Twelve thousand of these are needed a year. The part joins the magnet ring of a tiny outrunner to its shaft and turns at 69,000 rpm with 7 mN m. Heights run from the motor's mounting face toward the propeller.

The shaft's seat is 2.02 mm in diameter and starts at a 2.8 mm collar, whose face is at height 8. A steel ring, 13.6 mm outside and 12.7 mm in bore, spans 2.4 to 7.1. Inside it are glued twelve magnets, 2.4 mm wide and 0.65 thick, evenly spaced from 3.3 to 6.3. The stator is 11 mm across; its coils reach height 7.25 and need cooling air.

The propeller's hub, 8 mm across with a 3.6 mm central tube, bears on this part at height 12. A fork must reach behind the hub to prise it off. Balance matters.

Balance comes first, so the shaft bore and the ring's spigot are turned in one chucking from 6061 aluminium. Slots and vents are milled afterwards.

The roof is 0.9 mm thick. Its underside sits on the shaft's collar at height 8, 0.75 mm clear of the coils. Five spokes, 1.2 mm wide, leave vents between them for cooling air. The bore is 2 mm, a press of 0.02 mm.

The spigot presses into the steel ring by 0.04 mm and stops on a shoulder at 7.1. Below it, twelve slots 2.5 mm wide and 0.8 mm deep space the magnets with 0.1 mm of play. The teeth between them are 12.6 mm across, so they also guide the ring on before the press begins.

A 3 mm stub rises to height 12 and meets the hub's central tube. It leaves 3.1 mm between roof and hub for the fork.

The model, in build123d:

```python
"""Rotor bell."""

from functools import cache
from build123d import *

LEAD_IN, BREAK = 0.3, 0.15  # length of a lead-in, and a broken edge
STATOR_D = 11
STATOR_H = 3
STATOR_Z = 3.3
POLES = 12
MAGNET_T = 0.65
AIR_GAP = 0.2
COMB_H, COMB_GAP, COMB_D = 0.8, 2.5, 12.6  # teeth on the bell space the magnets, and lead it into the flux ring
BELL_D, RING_Z, RING_H = 13.6, 2.4, 4.7
RING_BORE = STATOR_D + 2 * (AIR_GAP + MAGNET_T)
CAP_Z = STATOR_Z + STATOR_H
CAP_RIM, CAP_ROOF, CAP_T, CAP_BEVEL = 7.9, 8, 0.9, 1
CAP_HUB, CAP_HUB_TOP, STUB_D, STUB_END = 5, 9.8, 3, 12
SPOKES, SPOKE_W, VENT_R, VENT_CORNER = 5, 1.2, (2.9, 5.3), 0.8
SHAFT_SEAT = 2
RING_PRESS = 0.04
FROM_ABOVE = (Align.CENTER, Align.CENTER, Align.MAX)


def turned(*profile):
    """A solid of revolution about z through points (radius, z)."""
    with BuildPart() as body:
        with BuildSketch(Plane.XZ):
            Polygon(*profile, align=None)
        revolve(axis=Axis.Z)
    return body.part


@cache
def cap_vents():
    with BuildSketch() as vents:
        Circle(VENT_R[1])
        Circle(VENT_R[0], mode=Mode.SUBTRACT)
        with PolarLocations(VENT_R[1], SPOKES):
            Rectangle(2 * VENT_R[1], SPOKE_W, mode=Mode.SUBTRACT)
        fillet(vents.vertices(), VENT_CORNER)
    return vents.sketch


spigot, inside, shoulder = (RING_BORE + RING_PRESS) / 2, STATOR_D / 2 + AIR_GAP, RING_Z + RING_H
with BuildPart() as cap:
    add(turned((0, CAP_ROOF), (inside - CAP_BEVEL / 2, CAP_ROOF), (inside, CAP_ROOF - CAP_BEVEL / 2), (inside, CAP_Z - COMB_H), (COMB_D / 2, CAP_Z - COMB_H), (COMB_D / 2, CAP_Z),
               (spigot, CAP_Z + LEAD_IN), (spigot, shoulder), (BELL_D / 2, shoulder), (BELL_D / 2, CAP_RIM), (BELL_D / 2 - CAP_BEVEL, CAP_ROOF + CAP_T),
               (CAP_HUB / 2, CAP_ROOF + CAP_T), (STUB_D / 2, CAP_HUB_TOP), (STUB_D / 2, STUB_END), (0, STUB_END)))
    Hole(SHAFT_SEAT / 2)
    chamfer(cap.edges().filter_by(GeomType.CIRCLE).filter_by(lambda e: e.radius < STUB_D / 2 - 0.1).sort_by(Axis.Z)[0], BREAK)
    with Locations((0, 0, CAP_Z)), PolarLocations(inside, POLES):  # a slot for each magnet
        Box(BELL_D - STATOR_D, COMB_GAP, COMB_H, align=FROM_ABOVE, mode=Mode.SUBTRACT)
    extrude(Pos(0, 0, CAP_Z) * cap_vents(), STUB_END, dir=(0, 0, 1), mode=Mode.SUBTRACT)

result = cap.part
```
